- Holds a magnetic read head and a brake solenoid in a robot joint. Datum: the joint's axis, 0° toward the cable port.
- An Ø41 magnetic ring turns in the middle.
- Supports at radius 38: M3 standoffs at 80, 200 and 320°; Ø3 dowels at 160 and 280°.
- Solenoid at radius 28.5, 120°: two M2 screws 19 mm apart, across the radius. Its Ø11 pin head is fitted through the plate.
- Read head at radius 26, 240°: the same screws; two Ø1.98 pegs at radius 29, 4.5 mm off centre; a nose 9 mm wide reaches through at radius 21 to 24.
- Passing untouched: 5.5 mm hexagon standoffs at radius 50 (60, 180, 300°); two 15 × 9 mm legs, 20 mm toward the port and 35 to each side; motor leads at 0° beyond radius 33.
- Two cable bundles need tying, 15 mm either side of 0°.
- Housing wall: radius 59.
- 3,000 a year.

The read head must keep its place against a magnetic ring, so the plate is aluminium, which the magnets don't attract. 2 mm of 5052 gives the M2 screws five turns of thread. With this many openings, laser cutting makes the outline in one go; the threads and reamed holes follow in a jig.

Two dowels locate it. The one at 280° has a reamed hole. The one at 160° has a slot that points at the first, so small errors in their spacing don't jam the plate.

The Ø43 middle clears the ring by 1 mm. A 12 mm slot runs from there to the solenoid, so the pin's head passes. Open notches and windows let the standoffs and legs through without contact, so their loads don't reach the read head.

Toward the port a 21 mm bay takes the motor leads. Beside it, two 2 × 5 mm slots leave narrow bridges for the cable ties.

The model, in FreeCAD:

```python
"""Main encoder plate."""

import FreeCAD as App
import Part
from FreeCAD import Vector
from math import cos, radians, sin

CLEAR = {3: 3.4}
CLOSE = 0.02

PIN_AT = 28.5
RING = 41  # diameter of the encoder rings
STAND_AT = 38  # the encoder plate's own standoffs
POST_AT = 50
EDGE, BRIDGE_Y = 48, 15  # x of the encoder plate's edge, and y of its tie bridges
BOARD = 112

ENCODER_PLATE = 2
PIN_HEAD = 11
EARS = 19
READER_GAP = 0.5
READER, READER_NOSE, READER_PEG = (10, 13, 9), (3, 9), 2
STAND_ANGLES, DOWEL_ANGLES, PLATE_DOWEL = (80, 200, 320), (160, 280), (3, 18)  # of the encoder plate
DOWEL_SLOT = (4, 3.1)  # takes the first dowel, and points at the second
SINK_X = 20
SINK_THICK = 15
SINK_LEG = (9, 24)
SINK_LEG_Y = 35
BRIDGE, TIE_SLOT = 2, (2, 5)
POST_ANGLES = (60, 180, 300)
BRAKE_ANGLE, READER_ANGLE = 120, 240

BELOW, THROUGH = -1, ENCODER_PLATE + 2  # start and height of the cutting tools


def polar(r, angle, z=0):
    return Vector(r * cos(radians(angle)), r * sin(radians(angle)), z)


def polar_place(r, angle):
    """A place at radius r, with x pointing outward."""
    return App.Placement(polar(r, angle), App.Rotation(Vector(0, 0, 1), angle))


def upright_edges(shape):
    return [e for e in shape.Edges if e.BoundBox.ZLength > 1]


def round_hole(d, at):
    return Part.makeCylinder(d / 2, THROUGH, Vector(at.x, at.y, BELOW))


def slot(centres, width, place):
    """A slot along x, centred on its place; centres is the distance between its end arcs' centres."""
    x, r = centres / 2, width / 2
    a, b = Vector(-x, -r, BELOW), Vector(x, -r, BELOW)
    c, d = Vector(x, r, BELOW), Vector(-x, r, BELOW)
    wire = Part.Wire([
        Part.LineSegment(a, b).toShape(),
        Part.Arc(b, Vector(x + r, 0, BELOW), c).toShape(),
        Part.LineSegment(c, d).toShape(),
        Part.Arc(d, Vector(-x - r, 0, BELOW), a).toShape(),
    ])
    return Part.Face(wire).extrude(Vector(0, 0, THROUGH)).transformed(place.toMatrix())


def rounded_rectangle(length, width, radius, place):
    box = Part.makeBox(length, width, THROUGH, Vector(-length / 2, -width / 2, BELOW))
    return box.makeFillet(radius, upright_edges(box)).transformed(place.toMatrix())


def solenoid_place():
    return polar_place(PIN_AT, BRAKE_ANGLE)


def reader_place():
    return polar_place(RING / 2 + READER_GAP + READER[0] / 2, READER_ANGLE)


def ears(place):
    return [place.multVec(Vector(0, y, 0)) for y in (-EARS / 2, EARS / 2)]


def pegs(place):
    return [place.multVec(Vector(READER[0] / 2 - 2, side * (READER[1] / 2 - 2), 0)) for side in (-1, 1)]


def encoder_plate_outline():
    """Toward the port it has a bay for the motor's leads, and beside that two bridges to which the port's wires are tied. What carries board and cap passes it without touching."""
    plate = Part.makeCylinder(BOARD / 2, ENCODER_PLATE)
    plate = plate.cut(Part.makeBox(BOARD, 2 * BOARD, THROUGH, Vector(EDGE, -BOARD, BELOW)))
    bay = 2 * (BRIDGE_Y - BRIDGE) - TIE_SLOT[1]
    plate = plate.cut(Part.makeBox(BOARD, bay, THROUGH, Vector(RING / 2 + 12, -bay / 2, BELOW)))
    plate = plate.makeFillet(1, [e for e in upright_edges(plate) if e.CenterOfMass.x > 0])

    no_turn = App.Rotation()
    tools = [rounded_rectangle(*TIE_SLOT, 0.5, App.Placement(Vector(EDGE - BRIDGE - TIE_SLOT[0] / 2, side * BRIDGE_Y, 0), no_turn))
             for side in (-1, 1)]
    tools.append(round_hole(RING + 2, Vector(0, 0, 0)))
    tools += [round_hole(CLEAR[3], polar(STAND_AT, a)) for a in STAND_ANGLES]
    dowel_turn = App.Rotation(Vector(0, 0, 1), sum(DOWEL_ANGLES) / 2 + 90)
    tools.append(slot(DOWEL_SLOT[0] - DOWEL_SLOT[1], DOWEL_SLOT[1], App.Placement(polar(STAND_AT, DOWEL_ANGLES[0]), dowel_turn)))
    tools += [slot(BOARD - 2 * POST_AT, 8, polar_place(BOARD / 2, a)) for a in POST_ANGLES]
    tools.append(slot(PIN_AT, PIN_HEAD + 1, polar_place(PIN_AT / 2, BRAKE_ANGLE)))
    tools.append(rounded_rectangle(2 * READER_NOSE[0] + 1, READER_NOSE[1] + 1, 0.5,
                                   polar_place(RING / 2 + READER_GAP, READER_ANGLE)))
    tools += [rounded_rectangle(SINK_THICK + 2, SINK_LEG[0] + 3, 1, App.Placement(Vector(SINK_X, side * SINK_LEG_Y, 0), no_turn))
              for side in (-1, 1)]
    for tool in tools:
        plate = plate.cut(tool)
    return plate


def encoder_plate_holes():
    # solenoid and read head: M2, at the thread's major diameter
    holes = [round_hole(2, p) for p in ears(solenoid_place()) + ears(reader_place())]
    # read head's pegs
    holes += [round_hole(READER_PEG, p) for p in pegs(reader_place())]
    # dowel
    holes += [round_hole(PLATE_DOWEL[0] + CLOSE, polar(STAND_AT, a)) for a in DOWEL_ANGLES[1:]]
    return holes


piece = encoder_plate_outline()
for hole in encoder_plate_holes():
    piece = piece.cut(hole)

result = piece.removeSplitter()
Part.show(result)
```
